A lift carriage must report when it runs past either end of its working stroke. Two slotted light sensors stand beside its path, and the carriage needs something that interrupts their beams.

Measured from the carriage's mid-height, its side edge and its flat rear face:

- The rear face has two M3 threads, 4 mm in from the side edge, 5 mm above and below mid-height.
- The sensors' slots are 5 mm wide, centred 0.75 mm behind the rear face. They begin 1.5 mm outside the side edge and are 11 mm deep.
- With the carriage at the lower end of its stroke, the lower beam lies 12 mm below mid-height. At the upper end, the upper beam lies 12 mm above it.
- Each beam must be cut 2 mm past the stroke's end. It must stay cut for the next 6 mm to the bumper and the 7.2 mm that the bumper can give.
- The lift moves at up to 400 mm/s, in cleanroom air.
- 400 are needed a year.

One flag can serve both sensors if its lower edge trips one and its upper edge the other. Each beam lies 12 mm from mid-height at the stroke's end and must trip 2 mm later, so the edges lie 10 mm above and below. The flag is therefore 20 mm high. After a trip the carriage can go on for 6 + 7.2 = 13.2 mm, and the beam is still covered.

The flag reaches 10 mm past the carriage's edge. That puts 8.5 mm of it into the slot and leaves 2.5 mm to the slot's bottom.

It is flat 1.5 mm sheet, screwed straight on the rear face. This puts it in the middle of the 5 mm slot, with 1.75 mm free on either side. No bend is needed, so laser cutting gives the whole shape, with both tripping edges and both holes in one cut. Stainless 304 needs no paint that could chip off in clean air.

The part in build123d (millimetres):

```python
"""Home vane, drawn in its place on the machine: the carriage's mid-height is z = 119, its side edge x = -106 and its rear face y = 0, with +y to the rear."""

from build123d import *

BACK = (0, 1, 0)
CUT = Mode.SUBTRACT
CLEAR = {2: 2.4, 2.5: 2.9, 3: 3.4, 4: 4.5, 5: 5.5, 6: 6.6, 8: 9, 10: 11}
SHEET = 1.5


def grid(us, vs):
    return [(u, v) for u in us for v in vs]


def about(middle, size):
    return (middle - size / 2, middle + size / 2)


RAIL_X = 84
BLOCK_W = 44
CARRIAGE_Z = (99, 139)
CARRIAGE_MID = sum(CARRIAGE_Z) / 2
WING_X = RAIL_X + BLOCK_W / 2
VANE_X, VANE_Z, VANE_SCREWS = (-WING_X - 10, 8 - WING_X), about(CARRIAGE_MID, 20), grid([4 - WING_X], about(CARRIAGE_MID, 10))


def outline(corners):
    """A polygon through (u, v) or (u, v, radius)."""
    with BuildSketch() as sketch:
        with BuildLine():
            Polyline(*[c[:2] for c in corners], close=True)
        make_face()
        for u, v, radius in (c for c in corners if len(c) == 3 and c[2]):
            fillet(sketch.vertices().sort_by_distance((u, v, 0))[0], radius)
    return sketch.sketch if sketch.face().normal_at().Z > 0 else Sketch([-sketch.face()])


def rect(us, vs, radius=0):
    return outline([(us[0], vs[0], radius), (us[1], vs[0], radius), (us[1], vs[1], radius), (us[0], vs[1], radius)])


def on(axis, level, points):
    """Points (u, v) on the plane square to an axis: (y, z) for x, (x, z) for y, (x, y) for z."""
    return [{"x": (level, u, v), "y": (u, level, v), "z": (u, v, level)}[axis] for u, v in points]


def prism(sketch, axis, start, end, mode=Mode.ADD, draft=0):
    """Extrudes a sketch along an axis; with draft it narrows toward the end."""
    plane = {"x": Plane.YZ.offset(start), "y": Plane.XZ.offset(-start), "z": Plane.XY.offset(start)}[axis]
    way = Vector(on(axis, end - start, [(0, 0)])[0]).normalized()
    profile = plane * sketch
    body = extrude(profile, abs(end - start), dir=way, mode=Mode.PRIVATE if draft else mode)
    if draft:
        walls = [face for face in body.faces() if abs(face.normal_at().dot(way)) < 0.5]
        add(body.solid().draft(walls, Plane(plane.origin, z_dir=way), draft), mode=mode)


def drill(points, way, diameter, depth):
    with Locations(*[Plane(point, z_dir=way) for point in points]):
        Cylinder(diameter / 2, depth, align=(Align.CENTER, Align.CENTER, Align.MIN), mode=CUT)


with BuildPart() as part:
    prism(rect(VANE_X, VANE_Z, 2), "y", 0, SHEET)
    drill(on("y", 0, VANE_SCREWS), BACK, CLEAR[3], SHEET)

result = part.part
```
